Near the tip of a drone's tapered outer wing, one rib holds the skins to shape and passes about 130 N of lift into the spar at 3.8 g. The section there is flat-bottomed, 383.5 mm in chord and 12% thick, with 1.15 mm skins; measured from the middle of the spar, which is 31.8 mm wide and 24 mm high with its underside 3.9 mm below the skins' seam (itself 14 mm above the wing's flat underside), the nose strip's rear face lies 93.5 mm ahead and a 4 mm rear spar 156 mm behind, with a slot of 3.5 x 8.2 mm for this rib, centred at the seam's height. An 8 x 6 mm stringer runs under the upper skin 92 mm behind, and leads up to 3 mm thick must pass outward; 20 ribs are needed a year.

130 N is little for a rib 250 mm long, so 3 mm plywood does, cut by laser with every slot in one pass. Glue holds poorly on char and varnish, so the outer edge, the tenon, the spar's opening and the stringer's notch are sanded lightly and left bare; only the faces and the round holes are varnished.

The wing tapers, so I cut the outline to the smaller, outboard section, 1.25 mm inside the surface for skin and glue. Cut to the larger side, the rib would hold the skin off its neighbours. The spar's opening is 32 x 24.2 mm, a glue line all round, and the rib is threaded on from the tip.

An 8 mm tenon goes through the rear spar and sets the rib's height and place without a jig. The stringer drops into an open notch from above, after the frame is in the lower skin. Three holes of about 23, 27 and 19 mm save weight and pass the leads. Each leaves about 7 mm of wood to the skins.

The part in OpenSCAD (millimetres):

```openscad
// Panel rib E.

$fn = 96;

SKIN = 1.15;
GLUE = 0.1;
RIB = 3;
WEB = 4;
ROOT_CHORD = 500;
TIP_CHORD = 360;
// shares of the chord
SPAR_AT = 0.27;
CREST_AT = 0.3;
THICKNESS = 0.12;
HALF = 14;  // the flat underside lies this far below the seam
PANEL = 1792;
CONTROL_CHORD = 105;
NOSE_R = 13;
REAR_SPAR_AT = 15;
// box tubes further inboard; this rib's spar fits inside the outer one
SPAR_W = 40;
SPAR_WALL = 4;
SPAR_FOOT = -8;
TIP_SPAR_H = 24;
NOSE_STRIP = 10;
// under the upper skin of the outer panels
STRINGER_X = -92;
STRINGER = [8, 6];
OUTER_RIBS = [300, 620, 940, 1170, 1490];
TENON = 8;
// lightening holes that the cables and hoses run through
NOSE_WAY = 70;
MID_WAY = -60;
AFT_WAY = -125;
REAR_WAY = -180;

STEPS = 100;  // facets along each curve of the section

function steps(poles) = [for (i = [1:len(poles) - 1]) poles[i] - poles[i - 1]];

function bezier(poles, t) =
    len(poles) == 1 ? poles[0]
    : bezier([for (i = [1:len(poles) - 1]) poles[i - 1] + (poles[i] - poles[i - 1]) * t], t);

function chord_at(y) = ROOT_CHORD + (TIP_CHORD - ROOT_CHORD) * y / PANEL;

function hinge_x(chord) = CONTROL_CHORD - (1 - SPAR_AT) * chord;

// The flat-bottomed wing section as three curves: upper nose, back (to the hinge line) and lower nose.
function foil_poles(chord) =
    let (nose = SPAR_AT * chord,
         crest = (SPAR_AT - CREST_AT) * chord,
         top = THICKNESS * chord - HALF,
         rear = hinge_x(chord),
         run = (crest - rear) / 3,
         end = NOSE_R - 0.5)
    [[[nose, 0], [nose - 1, 0.5 * top], [nose - 0.13 * chord, top], [crest, top]],
     [[crest, top], [crest - run, top], [rear + run, end + 0.56 * (top - end)], [rear, end]],
     [[nose, 0], [nose - 0.5, -0.75 * HALF], [nose - 0.06 * chord, -HALF], [nose - 0.2 * chord, -HALF]]];

module foil(chord, inset = 0) {
    curves = foil_poles(chord);
    offset(delta = -inset)
        polygon([
            for (k = [0:STEPS]) bezier(curves[0], k / STEPS),
            for (k = [1:STEPS]) bezier(curves[1], k / STEPS),
            [hinge_x(chord), -HALF],
            for (k = [STEPS:-1:1]) bezier(curves[2], k / STEPS)
        ]);
}

// Height of the wing's upper face at x.
function wing_top(x, chord) =
    let (curves = foil_poles(chord),
         points = [for (i = [0:1], k = [0:400]) bezier(curves[i], k / 400)],
         nearest = min([for (p = points) abs(p.x - x)]))
    [for (p = points) if (abs(p.x - x) == nearest) p.y][0];

// Height of the bond line under the upper skin, at an x behind the crest.
function under_skin(x, chord) =
    let (back = foil_poles(chord)[1],
         t = (back[0].x - x) / (back[0].x - back[3].x),
         way = bezier(steps(back), t))
    bezier(back, t).y - (SKIN + GLUE) * norm([1, way.y / way.x]);

function rib_rear(chord) = hinge_x(chord) + REAR_SPAR_AT + WEB + GLUE;

// x, z and diameter of a rib's lightening holes.
function rib_holes(chord) =
    [for (x = [NOSE_WAY * chord / ROOT_CHORD, MID_WAY, AFT_WAY, REAR_WAY])
        if (x > rib_rear(chord) + 25)
            let (top = wing_top(x, chord))
            [x, (top - HALF) / 2, round(min(top + HALF - 17, 40))]];

// A rib about y = 0; spar is the spar's own width, foot and height, and its opening is a glue line larger all round.
// Its nose is cut back for the nose strip, and it is notched for the stringer.
module wing_rib(chord, thickness, spar) {
    rear = rib_rear(chord);
    front = SPAR_AT * chord - NOSE_STRIP - GLUE;

    rotate([90, 0, 0])
        linear_extrude(thickness, center = true)
            difference() {
                union() {
                    intersection() {
                        foil(chord, SKIN + GLUE);
                        translate([rear, -HALF])
                            square([front - rear, THICKNESS * chord]);
                    }
                    translate([rear, 0])
                        square([2 * WEB, TENON], center = true);
                }

                translate([0, spar[1] + spar[2] / 2])
                    square([spar[0] + 2 * GLUE, spar[2] + 2 * GLUE], center = true);

                for (hole = rib_holes(chord))
                    translate([hole[0], hole[1]])
                        circle(d = hole[2]);

                translate([STRINGER_X - STRINGER[0] / 2 - GLUE,
                           under_skin(STRINGER_X, chord) - STRINGER[1] - 2 * GLUE])
                    square([STRINGER[0] + 2 * GLUE, 2 * STRINGER[1]]);
            }
}

SPAR_CORE = SPAR_W - 2 * (SPAR_WALL + GLUE);
SPAR_FLOOR = SPAR_FOOT + SPAR_WALL + GLUE;
TIP_SPAR = [SPAR_CORE, SPAR_FLOOR, TIP_SPAR_H];
number = 4;

y = OUTER_RIBS[number];

wing_rib(chord_at(y + RIB / 2), RIB, TIP_SPAR);
```
